Two propellers of 33 mm radius drive water out of a pool cleaner, and something must guide the flow round them and keep it from running back, against 0.03 bar. Take the midpoint between the two pump axes as origin, z along the flow, x across and y downward: the axes lie at x=±78, the blades turn between z=28 and 34, and each motor's cap has its face at z=4 with four 2.9 mm screws on a 30 mm radius, at 45°. Chassis walls stand at x=±128, a shelf crosses y=41 at z=20, and the shell's underside lies about 43 mm above the origin in the middle and about 49 mm from x=90 outward; foam tape 3 mm thick may fill the gaps, a charging lead needs a 16 mm grommet hole in a 3 mm wall at (0,26), and we build 20,000 a year.

One moulding does both jobs: a wall 3 mm thick with a ring round each propeller. A single ABS piece keeps both rings in line with their motors and leaves its outer edge and the lead's hole to seal.

The rings run from z=20 to 55. Their bore starts at 34 mm radius and opens slightly for draft, which leaves about 1.1 mm round the blade tips.

Four legs under each ring stand on the motor cap and share its screws, so the ring centres on the shaft it serves. Water enters between the legs. The pressure pushes the wall toward the caps with about 0.003 N/mm² × 14,000 mm² = 42 N, or 5 N a leg.

The wall's edge stays about 2 mm short of shell, chassis and shelf, and the foam tape is squeezed there. The gate sits on a small lug ahead of the wall, so its stub stays off the tape.

The part in build123d (millimetres):

```python
"""Pump duct. Both pumps' rings in one wall, which closes the body from frame to frame and from hood to shell: the pumps draw through the inlet and the basket,
but for about a tenth that leaks in round lid and cowl. Its z runs along the pumps, its y down the wall."""

import math
from functools import cache
from build123d import *

X, Y, Z = Vector(1, 0, 0), Vector(0, 1, 0), Vector(0, 0, 1)
SIDES = (1, -1)
CUT = Mode.SUBTRACT
WALL, DRAFT, LEAST_DRAFT, SEAM = 2.5, 0.7, 0.55, 0.4
SHUT_DRAFT = 3.5  # where a mould's halves shut on each other along the pull
FILLET = 1.5
CLEAR_29 = 3.2


def lean(height, angle=DRAFT):
    return height * math.tan(math.radians(angle))


def polar(radius, angle, centre=(0, 0)):
    return centre[0] + radius * math.cos(math.radians(angle)), centre[1] + radius * math.sin(math.radians(angle))


def rect(u, v, width, height):
    return [(u + a * width / 2, v + b * height / 2) for a, b in ((-1, -1), (1, -1), (1, 1), (-1, 1))]


FRAME_IN = 128
FRAME_OUT = 131
TAPE_GAP = 2.2
CAP_THICK = 4
CAP_SCREW_R = 30
PUMP_X, PUMP_Y, PUMP_Z, PUMP_TILT = 78, 157, 122, 20
IMPELLER_R = 33
DUCT_START = 20
DUCT_END = 55
PUMP_WAY = Vector(0, *polar(1, PUMP_TILT))
BODY_NET = [
    [(0, -235, 60), (50, -235, 60), (100, -234, 60), (138, -234, 60), (168, -234, 60), (188, -232, 60), (192, -215, 60), (193, -200, 60)],
    [(0, -233, 96), (50, -233, 96), (100, -232, 96), (138, -232, 97), (168, -231, 98), (187, -229, 98), (191, -213, 92), (193, -194, 60)],
    [(0, -229, 120), (50, -229, 120), (100, -227, 119), (138, -228, 122), (168, -229, 126), (186, -225, 126), (190, -208, 114), (193, -186, 60)],
    [(0, -219, 134), (50, -219, 134), (100, -216, 132), (138, -216, 139), (167, -221, 153), (186, -216, 149), (189, -200, 132), (193, -178, 60)],
    [(0, -196, 137), (50, -196, 137), (100, -194, 135), (138, -192, 150), (165, -194, 172), (186, -192, 165), (189, -183, 147), (193, -169, 60)],
    [(0, -165, 141), (50, -165, 141), (100, -163, 139), (138, -160, 154), (165, -159, 176), (186, -159, 171), (189, -159, 153), (193, -159, 60)],
    [(0, -130, 143), (50, -130, 143), (100, -128, 141), (138, -126, 150), (165, -124, 169), (186, -125, 165), (189, -128, 147), (193, -135, 60)],
    [(0, -95, 143), (50, -95, 143), (100, -95, 140), (136, -95, 140), (162, -94, 149), (186, -95, 146), (189, -97, 128), (193, -105, 60)],
    [(0, -68, 142), (50, -68, 142), (100, -68, 140), (130, -68, 139), (150, -68, 138), (163, -68, 137), (165, -70, 118), (168, -72, 60)],
    [(0, -30, 144), (50, -30, 144), (100, -30, 142), (130, -30, 141), (148, -30, 141), (160, -30, 141), (161, -30, 122), (164, -30, 60)],
    [(0, 20, 151), (50, 20, 151), (100, 20, 149), (130, 20, 148), (152, 20, 148), (164, 20, 148), (165, 20, 130), (168, 20, 60)],
    [(0, 70, 159), (50, 70, 159), (100, 70, 158), (135, 70, 158), (163, 70, 159), (178, 70, 159), (179, 70, 140), (183, 70, 60)],
    [(0, 115, 166), (50, 115, 166), (100, 115, 166), (138, 115, 168), (168, 115, 171), (187, 115, 171), (189, 115, 152), (193, 115, 60)],
    [(0, 160, 174), (50, 160, 175), (95, 160, 178), (138, 160, 177), (168, 160, 178), (187, 160, 178), (189, 158, 159), (193, 150, 60)],
    [(0, 200, 170), (50, 195, 176), (92, 190, 191), (138, 192, 183), (168, 193, 181), (187, 193, 180), (189, 186, 158), (193, 172, 60)],
    [(0, 229, 152), (50, 221, 160), (92, 205, 188), (138, 208, 182), (168, 210, 180), (188, 211, 179), (190, 202, 156), (193, 184, 60)],
    [(0, 238, 143), (50, 230, 144), (92, 214, 160), (138, 216, 156), (168, 218, 152), (189, 218, 151), (191, 209, 140), (193, 196, 60)],
    [(0, 243, 60), (50, 243, 60), (92, 243, 60), (138, 238, 60), (168, 233, 60), (190, 228, 60), (192, 218, 60), (193, 208, 60)],
]
DOME_NET = [
    [(0, -176, 115), (50, -176, 115), (102, -168, 115), (120, -130, 115), (128, -102, 115), (131, -88, 115)],
    [(0, -138, 141), (46, -138, 141), (94, -132, 141), (113, -102, 137), (124, -82, 129), (131, -76, 115)],
    [(0, -114, 152), (42, -113, 152), (85, -101, 153), (105, -78, 150), (123, -64, 137), (131, -63, 115)],
    [(0, -120, 164), (41, -119, 165), (82, -101, 168), (100, -68, 164), (121, -52, 143), (131, -51, 115)],
    [(0, -131, 174), (41, -129, 175), (83, -109, 180), (99, -62, 176), (121, -41, 149), (131, -39, 115)],
    [(0, -123, 189), (39, -121, 189), (79, -99, 193), (97, -53, 187), (120, -29, 155), (131, -26, 115)],
    [(0, -96, 216), (36, -94, 216), (75, -76, 213), (95, -38, 198), (119, -15, 161), (131, -12, 115)],
    [(0, -54, 240), (34, -53, 239), (72, -42, 233), (93, -15, 208), (118, 2, 166), (130, 6, 115)],
    [(0, 0, 250), (33, 0, 250), (69, 4, 245), (90, 16, 213), (114, 26, 169), (128, 30, 115)],
    [(0, 60, 250), (32, 60, 250), (67, 60, 247), (85, 60, 214), (107, 60, 171), (122, 60, 115)],
    [(0, 115, 235), (30, 115, 234), (62, 113, 232), (76, 111, 205), (93, 109, 171), (110, 107, 115)],
    [(0, 168, 205), (24, 168, 204), (48, 166, 202), (60, 163, 188), (72, 160, 167), (88, 155, 115)],
    [(0, 210, 172), (16, 210, 172), (32, 208, 171), (42, 204, 164), (52, 200, 152), (65, 192, 115)],
    [(0, 229, 152), (10, 229, 152), (21, 228, 151), (30, 224, 147), (38, 219, 139), (47, 213, 115)],
    [(0, 238, 115), (9, 238, 115), (18, 237, 115), (26, 234, 115), (33, 229, 115), (38, 224, 115)],
]
FLANK_NET = [  # the +x side panel, each row from the bottom up; close pairs of points draw the creases over the sill and under the shoulder
    [(140, -150, 2), (140, -135, 20), (140, -122, 41), (140, -116, 56), (140, -112, 81), (140, -116, 101), (140, -121, 113), (140, -130, 130), (140, -145, 155), (140, -150, 175)],
    [(140, -125, 2), (182, -124, 16), (185, -106, 38), (186, -98, 54), (187, -90, 81), (188, -94, 104), (188, -100, 117), (188, -112, 132), (188, -122, 160), (140, -125, 175)],
    [(140, -102, 2), (178, -100, 12), (183, -84, 33), (184, -77, 50), (186, -69, 81), (187, -74, 104), (186, -80, 117), (183, -94, 130), (182, -97, 158), (140, -98, 175)],
    [(140, -86, 2), (166, -84, 11), (163, -70, 32), (163, -67, 39), (163, -60, 81), (164, -62, 106), (164, -65, 117), (165, -69, 126), (164, -69, 156), (140, -70, 175)],
    [(140, -45, 2), (166, -44, 11), (156.5, -38, 30), (156.5, -37, 34), (157, -32, 81), (159, -30, 117), (159, -30, 121), (161, -30, 127), (161, -30, 156), (140, -30, 175)],
    [(140, 25, 2), (164, 24, 11), (156.5, 23, 24), (156.5, 23, 28), (157, 20, 81), (157, 20, 106), (157, 20, 109), (166, 20, 130), (165, 20, 158), (140, 20, 175)],
    [(140, 84, 2), (163, 82, 11), (158, 74, 20), (158, 70, 27), (158, 55, 76), (158, 56, 94), (158, 57, 98), (180, 69, 139), (179, 70, 164), (140, 70, 180)],
    [(140, 102, 2), (176, 100, 12), (181, 86, 30), (184, 77, 47), (186, 69, 78), (187, 72, 98), (187, 80, 116), (186, 98, 143), (185, 104, 168), (140, 104, 185)],
    [(140, 125, 2), (182, 124, 16), (185, 106, 38), (186, 98, 54), (187, 90, 81), (188, 95, 103), (188, 104, 122), (188, 122, 146), (188, 130, 170), (140, 130, 188)],
    [(140, 150, 2), (140, 135, 20), (140, 122, 41), (140, 116, 56), (140, 112, 81), (140, 116, 101), (140, 122, 115), (140, 135, 135), (140, 148, 165), (140, 152, 188)],
]
TAIL_NET = [  # each row from the middle outward, rows from the top down
    [(0, 170, 192), (25, 170, 192), (55, 170, 192), (95, 170, 192), (130, 170, 192), (160, 170, 192), (170, 170, 190)],
    [(0, 220, 182), (25, 217, 182), (55, 206, 182), (95, 202, 182), (130, 204, 182), (160, 205, 182), (172, 170, 178)],
    [(0, 234, 142), (25, 232, 142), (55, 220, 142), (95, 215, 142), (130, 215, 142), (160, 214, 142), (172, 170, 142)],
    [(0, 238, 112), (25, 238, 112), (55, 232, 112), (95, 229, 112), (130, 228, 112), (160, 225, 112), (172, 170, 112)],
    [(0, 238, 92), (25, 238, 92), (55, 237, 92), (95, 236, 92), (130, 235, 92), (160, 232, 92), (172, 170, 92)],
    [(0, 235, 58), (25, 235, 58), (55, 235, 58), (95, 234, 58), (130, 233, 58), (160, 231, 58), (172, 170, 58)],
    [(0, 219, 26), (25, 219, 26), (55, 219, 26), (95, 219, 26), (130, 219, 26), (160, 218, 26), (172, 170, 30)],
    [(0, 170, 12), (25, 170, 12), (55, 170, 12), (95, 170, 12), (130, 170, 12), (160, 170, 12), (170, 170, 14)],
]
NETS = {"body": (BODY_NET, Z, True), "dome": (DOME_NET, Z, True), "flank": (FLANK_NET, X, False), "tail": (TAIL_NET, Y, True)}


def spot(axis, level, u, v):
    """The point at `level` along X, Y or Z, and at u, v along the two other axes."""
    return Vector(level, u, v) if axis == X else Vector(u, level, v) if axis == Y else Vector(u, v, level)


def both(half):
    """A symmetric outline from its half."""
    return [*half, *((-u, v) for u, v in half[::-1] if u)]


def sketch(points, radius=0):
    """A polygon with rounded corners."""
    twice_area = sum(a[0] * b[1] - b[0] * a[1] for a, b in zip(points, [*points[1:], points[0]]))
    with BuildSketch() as outline:
        Polygon(*(points if twice_area > 0 else points[::-1]), align=None)
        if radius:
            fillet(outline.vertices(), radius)
    return outline.sketch.face()


def prism(points, axis, start, end, radius=0, draft=DRAFT):
    """An outline drawn along an axis from start to end; it narrows by the draft on its way."""
    plane = Plane(axis * start, z_dir=axis if end > start else -axis)
    face = sketch([tuple(plane.to_local_coords(spot(axis, start, *p)))[:2] for p in points], radius)
    way = Z * abs(end - start)
    return (Solid.extrude_taper(face, way, draft) if draft else Solid.extrude(face, way)).moved(plane.location)


def slab(points, axis, start, end, radius=0, draft=DRAFT, mode=Mode.ADD):
    add(prism(points, axis, start, end, radius, draft), mode=mode)


def cone(at, way, d, length, draft=DRAFT):
    plane = Plane(at, z_dir=way)
    return Solid.make_cone(d / 2, d / 2 - lean(length, draft), length, plane) if draft else Solid.make_cylinder(d / 2, length, plane)


def posts(places, axis, start, end, d, draft=DRAFT, mode=Mode.ADD):
    """Round posts along an axis, d across at their start."""
    add([cone(spot(axis, start, *p), axis if end > start else -axis, d, abs(end - start), draft) for p in places], mode=mode)


def holes(places, axis, start, end, d, draft=0):
    posts(places, axis, start, end, d, draft, CUT)


def turned(*profile, mode=Mode.ADD):
    """Revolves a profile of (radius, z) about z."""
    revolve(Plane.XZ * sketch(profile), Axis.Z, mode=mode)


def pattern(shape, count, first=0, mode=Mode.ADD):
    add([shape.rotate(Axis.Z, first + 360 * k / count) for k in range(count)], mode=mode)


def edges_at(part, z, *radii):
    """A part's edges on one level; with radii, only its arcs about z that have one of them."""
    level = [edge for edge in part.edges() if all(abs((edge @ u).Z - z) < 0.01 for u in (0, 0.5, 1))]
    return [edge for edge in level if not radii or any(all(abs(math.hypot(*tuple(edge @ u)[:2]) - r) < 0.25 for u in (0, 0.3, 1)) for r in radii)]


def finer(points):
    """Halves the steps of a cubic B-spline's control polygon."""
    out = [points[0]]
    for before, point, after in zip(points, points[1:], points[2:]):
        out += [(before + point) / 2, (before + point * 6 + after) / 8]
    return out + [(points[-2] + points[-1]) / 2, points[-1]]


@cache
def hull(name, wall=0.0):
    """The solid under a sculpted surface, closed by a flat back. With a wall, the room inside it."""
    net, up, symmetric = NETS[name]
    rows = [[Vector(-x, y, z) for x, y, z in row[:0:-1]] * symmetric + [Vector(*p) for p in row] for row in net]
    for _ in range(4):
        rows = list(zip(*(finer(row) for row in rows)))
    last, end, back = len(rows) - 1, len(rows[0]) - 1, rows[0][0].dot(up) - wall

    def normal(i, j):
        return (rows[i][min(j + 1, end)] - rows[i][max(j - 1, 0)]).cross(rows[min(i + 1, last)][j] - rows[max(i - 1, 0)][j]).normalized()

    inward = -wall if normal(last // 2, end // 2).dot(up) > 0 else wall

    def point(i, j):
        p = rows[i][j] + normal(i, j) * inward
        return p + up * (back - p.dot(up)) if i in (0, last) or j in (0, end) else p

    face = Face.make_surface_from_array_of_points([[point(i, j) for j in range(end + 1)] for i in range(last + 1)], tol=0.03, min_deg=3, max_deg=3)
    return Solid(Shell([face, Face(face.outer_wire())]))


def to_shell(start, way=Z):
    """How far a wall may reach from a point, to end a seam's width under the shell."""
    return max((p - Vector(start)).dot(way) for p, _ in hull("body", WALL).find_intersection_points(Axis(start, way))) - SEAM


GROMMET_HOLE = 16  # a lead's plug goes through it


def pump_place(side):
    return Plane((side * PUMP_X, PUMP_Y, PUMP_Z), x_dir=X, z_dir=PUMP_WAY).location


CAP_SCREWS = [polar(CAP_SCREW_R, 45 + 90 * k) for k in range(4)]
DUCT_FOOT, DUCT_BORE, DUCT_R = CAP_THICK + WALL, IMPELLER_R + 1, IMPELLER_R + 3.4
DUCTS, DUCT_SILL, DUCT_GROMMET, DUCT_BACK = [(s * PUMP_X, 0) for s in SIDES], 39.1, (0, 26), DUCT_START + FRAME_OUT - FRAME_IN
DUCT_GATE_X = 20


@cache
def duct_outline():
    """A tape's gap from shell, frames and hood."""
    place, half = pump_place(0), FRAME_IN - TAPE_GAP
    xs = [half * k / 10 for k in range(11)]
    top = [(x, TAPE_GAP - SEAM - min(to_shell((place * Pos(x, 0, z)).position, -place.y_axis.direction) for z in (DUCT_START, DUCT_BACK))) for x in xs]
    return both([*top, (half, DUCT_SILL)])


inner, outer = DUCT_BORE, DUCT_R
with BuildPart() as ring:
    turned((inner, DUCT_START), (outer, DUCT_START), (outer - lean(DUCT_END - DUCT_START, LEAST_DRAFT), DUCT_END), (inner + lean(DUCT_END - DUCT_START, LEAST_DRAFT), DUCT_END))
    with BuildPart(mode=Mode.PRIVATE) as leg:
        turned((24, CAP_THICK), (outer - lean(DUCT_START - CAP_THICK, SHUT_DRAFT), CAP_THICK), (outer, DUCT_START),
               (inner, DUCT_START), (inner - lean(DUCT_START - DUCT_FOOT, SHUT_DRAFT), DUCT_FOOT), (24, DUCT_FOOT))
        slab(rect(32, 0, 20, 12), Z, DUCT_START, CAP_THICK, mode=Mode.INTERSECT)
    pattern(leg.part, 4, 45)
    holes(CAP_SCREWS, Z, CAP_THICK, DUCT_FOOT, CLEAR_29 + 0.3)
with BuildPart() as duct:
    slab(duct_outline(), Z, DUCT_START, DUCT_BACK, draft=0)
    holes(DUCTS, Z, DUCT_START, DUCT_BACK, inner + outer)
    holes([DUCT_GROMMET], Z, DUCT_START, DUCT_BACK, GROMMET_HOLE)  # for the charging lead
    slab(rect(DUCT_GATE_X, DUCT_SILL - 1.5, 9, 3), Z, DUCT_START, DUCT_START - WALL)  # a lug takes the gate, beside the tape
    add([ring.part.moved(Pos(*p, 0)) for p in DUCTS])
    fillet([edge for edge in edges_at(duct, DUCT_BACK) if edge.geom_type == GeomType.CIRCLE and edge.radius > inner], FILLET)

result = duct.part
```
